Where a lifting arm's link turns on the machine's head, a hollow cross-piece houses the pivot bearings. It is rigid with the link, a box section 100 mm wide, and is centred on it. The head's fork is 280 mm wide inside and needs at least 4 mm at each end for a spacer. A fixed 40 mm pin runs through. On it sit two sealed roller bearings, one at each end, 68 mm outside with outer rings 37 mm wide, and between them a distance tube of 57 mm. The worst load, with the arm low and 550 kg on it, is 80 kN across the pin. Make 300 a year.

Bearings far apart keep the arm from rocking sideways, so the boss is as long as the fork allows: 270 mm, with 5 mm for a spacer at each end. Each end has a seat 37 mm deep, bored 0.03 mm under 68 so that the outer ring is pressed in. Between the seats the bore narrows to 62 mm. That gives each ring a 3 mm shoulder and leaves the distance tube free.

Outside it is a plain 90 mm cylinder. With 40 kN on each bearing, 67 mm out from the link's wall, the bending moment is 2.7 kN m. The 90 / 62 section carries it at 48 MPa.

I turn it from S355 tube, which welds well into the link. Welding pulls the seats out of round and out of line, so they are finish-bored afterwards.

The model, in FreeCAD:

```python
"""Root boss."""

import FreeCAD as App
import Part
from FreeCAD import Vector

HOUSING_FIT = 0.03
BOSS_D = 90
BOSS_BORE = 62
ROOT_BOSS = 135
PIVOT_BEARING_OD = 68
PIVOT_BEARING_WIDE = 38


def flank(outline, edge, inside=False):
    """The (radius, z) corners of a turned outline, with a lead-in chamfer on each exposed edge."""
    z, steps, way, points = outline[0], outline[1:], -1 if inside else 1, []
    for k, (d, top) in enumerate(steps):
        low, high = (min(edge, max(way * (d - steps[n][0]) / 2, 0)) if 0 <= n < len(steps) else edge for n in (k - 1, k + 1))
        points += [(d / 2 - way * low, z), (d / 2, z + low)] if low else [(d / 2, z)]
        points += [(d / 2, top - high), (d / 2 - way * high, top)] if high else [(d / 2, top)]
        z = top
    return points


def half_section(points):
    corners = [Vector(r, 0, z) for r, z in points]
    return Part.Face(Part.makePolygon(corners + corners[:1]))


def sleeve(outside, inside, edge=1):
    half = half_section(flank(outside, edge) + flank(inside, edge, True)[::-1])
    return half.revolve(Vector(0, 0, 0), Vector(0, 0, 1), 360)


def plain(d, z0, z1):
    return z0, (d, z1)


def boss_outlines(half):
    seat = half - PIVOT_BEARING_WIDE + 1
    return plain(BOSS_D, -half, half), (-half, (PIVOT_BEARING_OD - HOUSING_FIT, -seat), (BOSS_BORE, seat), (PIVOT_BEARING_OD - HOUSING_FIT, half))


result = sleeve(*boss_outlines(ROOT_BOSS))
Part.show(result)
```
